At a robot's elbow, an air tube and a signal lead for the gripper end in two bulkhead fittings, and something has to hold these on the housing's flat, upright side. Two M6 threads, 12 mm deep, lie level there, 72 mm apart; their midpoint is the datum. The lines rise from below, 42 mm off the wall and 25 mm to either side of the datum. The air fitting, on the right as one faces the wall, has an M22 thread and a 27 mm nut, the signal lead's an M20 thread and a 24 mm nut, and both point upward and stand up to 20 mm above their seat. Hands push and pull on them with up to 200 N. Indoors, 300 a year.

Two upright fittings beside a wall ask for a shelf, and a single bend gives one. I laser-cut it from 3 mm DC01 sheet, fold it once at a 3 mm inside radius and paint it.

The piece is 100 mm wide. The shelf stands 64 mm out, so about 11 mm of sheet remains between the larger hole and the front edge. Its holes are 22.4 and 20.4 mm, 50 mm apart and 42 mm from the wall, right above the lines.

The shelf lies 55 mm above the two 6.6 mm screw holes. That leaves room for the nuts and the lines' ends below it, and for a key at the screws.

An outward pull on a fitting's top, about 75 mm above the screws, bends the wall there with 200 × 75 = 15,000 N mm. Over (100 − 13) × 3² / 6 = 130 mm³ that is 115 MPa, below the 140 MPa that this soft steel bears at least, so it needs no gusset.

The model, in CadQuery:

```python
"""Outlet bracket. The midpoint of the housing's two threads lies at (0, 108, 245); y runs out from the wall and z up."""

import cadquery as cq

ELBOW_RISE = 250
CLEAR = {3: 3.4, 4: 4.5, 5: 5.5, 6: 6.6, 8: 9, 10: 11, 12: 13.5, 16: 17.5, 20: 22, 24: 26}

HOUSING_SQUARE = 216
OUTLET_TAPS = [(s * 36, HOUSING_SQUARE / 2, ELBOW_RISE - 5) for s in (-1, 1)]

SOCKETS = {"power": (-30, 150, 63), "signal": (55, 150, 32), "user": (104, 97, 20), "air": (66, 97, 22), "grease": (-104, 97, 16)}
OUTLET_T, OUTLET_BEND, OUTLET_HALF, OUTLET_Z0, OUTLET_Z1, OUTLET_Y, OUTLET_END = 3, 3, 50, ELBOW_RISE - 18, ELBOW_RISE + 50, 150, 172
OUTLETS = {"air": -25, "user": 25}

wall = HOUSING_SQUARE / 2
bracket = (
    cq.Workplane("YZ")
    .polyline([
        (OUTLET_END, OUTLET_Z1),
        (wall, OUTLET_Z1),
        (wall, OUTLET_Z0),
        (wall + OUTLET_T, OUTLET_Z0),
        (wall + OUTLET_T, OUTLET_Z1 - OUTLET_T),
        (OUTLET_END, OUTLET_Z1 - OUTLET_T),
    ])
    .close()
    .extrude(OUTLET_HALF, both=True)
    .edges("|X and <Y and >Z")
    .fillet(OUTLET_BEND + OUTLET_T)
    .edges(cq.selectors.NearestToPointSelector((0, wall + OUTLET_T, OUTLET_Z1 - OUTLET_T)))
    .fillet(OUTLET_BEND)
)

for kind, x in OUTLETS.items():
    bracket = (
        bracket.copyWorkplane(cq.Workplane("XY", origin=(0, 0, OUTLET_Z1)))
        .pushPoints([(x, OUTLET_Y)])
        .hole(SOCKETS[kind][2] + 0.4, OUTLET_T)
    )

bracket = (
    bracket.copyWorkplane(cq.Workplane("XZ", origin=(0, wall, 0)))
    .pushPoints([(x, z) for x, _, z in OUTLET_TAPS])
    .hole(CLEAR[6], OUTLET_T)
)

result = bracket
```
